A push-chain unit on a stage lift stores its chain in a long magazine, and this piece carries the magazine's far foot on a steel beam 100 mm wide. The foot is 240 mm long across the beam, 45 mm wide and 12 mm thick, with a clearance hole for an M12 screw 105 mm to each side of the beam's middle. It must stand 15 mm above the beam, level with the unit's other feet, and brings less than 0.8 kN with the chain stored; two are needed a year.

The screws sit 105 mm from the beam's middle, but the beam ends at 50 mm. The pad therefore has to overhang on both sides and hold the threads itself.

I cut it by laser from 15 mm S235 plate, 250 × 50 mm, which is 5 mm more than the foot in width and 10 mm more in length. The thickness gives the required level without packing. It also gives each M12 thread 15 mm of depth; a 25 mm screw uses 13 mm of it after passing the foot.

The overhang is harmless: half of 0.8 kN at 55 mm from the beam's edge gives 22 N m, or about 12 MPa. The threads lie clear of the beam, so they can be tapped right through. The pad is welded along the beam, and its corners are rounded by 5 mm.

The part in CadQuery (millimetres):

```python
"""Main magazine pad."""

import cadquery as cq

SIDES = (-1, 1)
PLATE_CORNER = 5
SPAN, ANCHOR = 150, 12
MAGAZINE_FOOT = 30
LENGTH, WIDTH, THICK = 250, 50, 15

magazine_feet = [(s * (SPAN / 2 + MAGAZINE_FOOT), 0) for s in SIDES]

result = (
    cq.Workplane("XY")
    .box(LENGTH, WIDTH, THICK, centered=(True, True, False))
    .edges("|Z")
    .fillet(PLATE_CORNER)
    .faces(">Z")
    .workplane(origin=(0, 0, THICK))
    .pushPoints(magazine_feet)
    .hole(ANCHOR)
)
```
